A magnetometer arm stands out from the side of a satellite. This part carries the arm's root between two decks; four are needed a year.

Datum: the arm's axis, where it crosses the decks' outer edge.
- The deck faces lie 60 mm above and 133 mm below the axis.
- Each deck has M5 clearance holes 30 mm to either side and 5 mm dowels 50 mm to either side, all 11 mm inside its edge. Dowel holes are reamed in assembly.
- A solar panel lies against the decks' edge, so nothing but the arm may project.
- The arm's root is a round post, 70 mm in diameter, with six M5 threads on a 60 mm circle, two of them level with the axis. It must be centred and screwed from inside.
- Cables pass through the middle.
- At launch: 750 N in any direction, and 450 N·m about the vertical.

The moment about the vertical decides the width. The arm's axis is nearer to the upper deck, so the block's upper end takes 133 / 193 of it, or 310 N·m. Over dowels 100 apart, that puts 310 / 0.1 = 3,100 N on each dowel, or 158 MPa in shear on 5 mm, about half of what breaks soft stainless steel, but more than the 120 MPa at which it yields. So the dowels must be of cold-drawn stainless steel with a yield point of at least 350 MPa, which holds 200 MPa in shear. Dowels as close together as the screws would see two thirds more. So the block is 120 wide, which leaves 10 outside each dowel's centre.

It is 193 high, to fill the bay, and 27 thick, milled from 6061 plate with the seat up. The seat is 70.1 across and 3 deep; it centres the post and takes side load off the screws. Six 5.5 holes let those screws in from behind, through the remaining 24 mm. A 40 bore passes the cables.

The ends have M5 threads 13 deep and blind dowel holes 11 deep. Both stop short of the seat.

CAD program (build123d, mm):

```python
"""Pillar. x runs across, y up and z outward along the arm's axis; z = 0 is the inner face, and the brief's datum is at z = 27."""

from functools import cache
from math import cos, radians, sin
from build123d import *

PITCH = {3: 0.5, 4: 0.7, 5: 0.8, 6: 1, 6.35: 0.907, 8: 1.25, 10: 1, 12: 1}  # M10 and M12 are fine threads, 6.35 is 1/4-28 UNF
DRILL_POINT = 0.3  # length of a 118 degree drill's point, in diameters
CLEAR = {3: 3.4, 4: 4.5, 5: 5.5, 6: 6.6}
DOWEL_DEPTH = 10
DOWEL_SEAT = 4.99
DECK_R = 500
DECK_T = 25
MID_Z = 332
TOP_Z = 550
RIM = 22
RIM_R = DECK_R - RIM / 2
UPPER_BAY = TOP_Z - MID_Z - DECK_T
PORT_Z = 490
PILLAR_W, PILLAR_T, PILLAR_SCREWS, PILLAR_DOWELS, PILLAR_SEAT, PILLAR_BORE = 120, 27, 60, 100, 3, 40
PILLAR_R = DECK_R - PILLAR_T
STANDOFF_D = 70
STANDOFF_PCD = 60
STANDOFF_SCREWS = 6
BOND = 0.1
UP, DOWN = (Align.CENTER, Align.CENTER, Align.MIN), (Align.CENTER, Align.CENTER, Align.MAX)
FLIP = Rot(180, 0, 0)


def polar(r, angle, y=0):
    """The point r out and y across, turned by angle."""
    a = radians(angle)
    return r * cos(a) - y * sin(a), r * sin(a) + y * cos(a)


def circle_of(pcd, count, first=0):
    return [polar(pcd / 2, first + 360 * k / count) for k in range(count)]


def level(z, points, up=True):
    """Places on a face at height z that looks up or down."""
    return [Pos(x, y, z) * (Location() if up else FLIP) for x, y in points]


def facing(point, way):
    """A place on a face that looks along way."""
    return Location(Plane(point, z_dir=way))


def drill(places, d, depth):
    with Locations(*places):
        Cylinder(d / 2, depth, align=DOWN, mode=Mode.SUBTRACT)


def drill_blind(places, d, depth):
    """A hole that ends in the drill's point."""
    drill(places, d, depth)
    with Locations(*[place * Pos(0, 0, -depth) for place in places]):
        Cone(0, d / 2, DRILL_POINT * d, align=DOWN, mode=Mode.SUBTRACT)


def tap(places, m, depth):
    """A thread, and its core hole three pitches deeper."""
    drill(places, m, depth)
    drill(places, m - PITCH[m], depth + 3 * PITCH[m])


PILLAR_HOLES, PILLAR_PINS = ([(RIM_R, s * span / 2) for s in (-1, 1)] for span in (PILLAR_SCREWS, PILLAR_DOWELS))


@cache
def make_pillar():
    with BuildPart() as pillar:
        with Locations((0, TOP_Z - UPPER_BAY / 2 - PORT_Z)):
            Box(PILLAR_W, UPPER_BAY, PILLAR_T, align=UP)
        drill([Pos(0, 0, PILLAR_T)], STANDOFF_D + BOND, PILLAR_SEAT)
        drill([Pos(0, 0, PILLAR_T)], PILLAR_BORE, PILLAR_T)
        drill(level(PILLAR_T, circle_of(STANDOFF_PCD, STANDOFF_SCREWS)), CLEAR[5], PILLAR_T)
        ends = ((TOP_Z - PORT_Z, 1), (TOP_Z - UPPER_BAY - PORT_Z, -1))
        tap([facing((x, y, r - PILLAR_R), (0, s, 0)) for r, x in PILLAR_HOLES for y, s in ends], 5, 13)
        drill_blind([facing((x, y, r - PILLAR_R), (0, s, 0)) for r, x in PILLAR_PINS for y, s in ends], DOWEL_SEAT, DOWEL_DEPTH + 1)
    return pillar.part


result = make_pillar()
```
